A guitar's back, 2.5 mm thick with its grain lengthwise, is sprung to a 4.6 m radius across the body and has to keep that curve through dry and damp seasons and against the player's body. This brace holds it near the widest part, on a line 110 mm from the tail. The sides' inner faces are 354 mm apart on that line and 2 mm less 8 mm nearer the tail. Each carries a lining 6.5 mm thick, notched to take a brace end 3.5 mm high. The next brace is 82 mm clear towards the neck. No string load reaches it directly. The shop builds 400 guitars a year, with one such brace in each.

The brace is what gives the back its shape, so its gluing face is routed to the 4.6 m radius and the back is pulled down onto it. Spruce with the grain along the length is stiff and light.

I make it 16 mm wide, and 10 high at the ends of its straight ridge; the arched foot drops 1.3 mm between them, so the middle is 11.3 high. That gives a broad foot for the glue, and a second moment of 16 x 10³/12 = 1,330 mm⁴ at the ridge's ends and 16 x 11.3³/12 = 1,920 in the middle. The 98 mm strip of back that it looks after has 98 x 2.5³/12 = 128, so the brace governs.

At 350 mm long it reaches about 4 mm into each lining and still clears the sides at its rear edge. Full height would need deep notches that cut the linings away, so the last 14 mm at each end is only 3.5 mm high. A 50 mm ramp, hollowed by 1.6 mm, leads down to it without a step.

The model, in OpenSCAD:

```openscad
// Lower back brace.

$fn = 96;

BACK_R = 4600;
TUCK = 3.5;
BACK_BRACES = [[350, 16, 10], [316, 16, 10], [210, 8, 15], [250, 8, 15]];  // length, width, height, from the tail
BACK_RAMP = 50;
BACK_FLAT = 14;

function sag(x, radius) = radius - sqrt(radius^2 - x^2);

// Points of an arc from a to b that bulges by depth to the right of the way
function sagitta_arc(a, b, depth) =
    let (
        chord = norm(b - a),
        along = (b - a) / chord,
        left = [-along.y, along.x],
        radius = (chord^2 / 4 + depth^2) / (2 * depth),
        half = asin(chord / 2 / radius),
        centre = (a + b) / 2 + left * (radius - depth)
    )
    [for (i = [0:$fn])
        let (t = half * (2 * i / $fn - 1))
        centre + radius * (along * sin(t) - left * cos(t))];

k = 0;

length = BACK_BRACES[k][0];
width = BACK_BRACES[k][1];
height = BACK_BRACES[k][2];
flat = length / 2 - BACK_FLAT;
ridge = flat - BACK_RAMP;
hollow = (height - TUCK) / 4;

end_y = sag(length / 2, BACK_R);
flat_y = sag(flat, BACK_R) + TUCK;
ridge_y = sag(ridge, BACK_R) + height;

// It lies on its side: X along it, Y away from its gluing face, which is arched to the radius. Square in section
linear_extrude(width, center = true)
    polygon(concat(
        [[-length / 2, end_y + TUCK]],
        sagitta_arc([-flat, flat_y], [-ridge, ridge_y], hollow),
        sagitta_arc([ridge, ridge_y], [flat, flat_y], hollow),
        [[length / 2, end_y + TUCK]],
        // gluing face
        [for (i = [0:$fn])
            let (x = length / 2 * (1 - 2 * i / $fn))
            [x, sag(x, BACK_R)]]
    ));
```
